- Job: one of the two halves of a portable generator's open frame, the second turned half a turn about the vertical.
- Datum: the frame's middle at floor level, X lengthwise, Y across, Z up.
- The halves meet at X 0, with the centres of their ends at Y ±245, Z 102.
- A cross member meets the bottom runs' facing sides at Y ±231, at X 174 in one half and 215 in the other.
- Tank rails meet the posts at X 311, Z 498. Two top bars meet the piece at Y ±112, Z 626.

- The whole frame must stay within 800 x 750 x 720 mm.
- Loads: a folding handle on the two posts, at Z 440, is lifted with 350 N at 336 mm from the posts' centres. In the other half, at X 205, each wheel pushes up with 1.5 kN, 57 mm outside the run's centre.
- Outdoors, in rain.
- 100,000 a year.

The joint centres at ±245 and the cross member's ends at ±231 fix a width of 28 mm. I take round tube of mild steel S235 with a 1.5 mm wall, which bends and welds easily.

The handle bends each post with at most 175 N × 336 mm / 786 mm³ = 75 MPa. A wheel at a kerb twists a bottom run with at most 1,500 N × 57 mm / 1,572 mm³ = 54 MPa. Yield is 235 MPa, or 136 in shear.

The piece is one tube with four right-angle bends. All bends share a centreline radius of 62 mm, 2.2 diameters, so one bending tool makes them. Straights of 263 mm at the bottom, 400 mm on the posts and 366 mm across the top remain between them, and every rail, bar and bracket lands on a straight.

The shape is symmetrical, so the same piece makes both halves. Powder coat goes on after the frame is welded.

The part in CadQuery (millimetres):

```python
"""Hoop."""

import cadquery as cq

TUBE_D, TUBE_WALL, BEND_R, POST_X, POST_Y, LOW_Z, TOP_Z = 28, 1.5, 62, 325, 245, 102, 626

HOOP_PATH = [(0, -POST_Y, LOW_Z), (POST_X, -POST_Y, LOW_Z), (POST_X, -POST_Y, TOP_Z), (POST_X, POST_Y, TOP_Z), (POST_X, POST_Y, LOW_Z), (0, POST_Y, LOW_Z)]

path = cq.Wire.makePolygon([cq.Vector(*point) for point in HOOP_PATH]).fillet(BEND_R)

result = (
    cq.Workplane("YZ", origin=HOOP_PATH[0])
    .circle(TUBE_D / 2)
    .circle(TUBE_D / 2 - TUBE_WALL)
    .sweep(path)
)
```
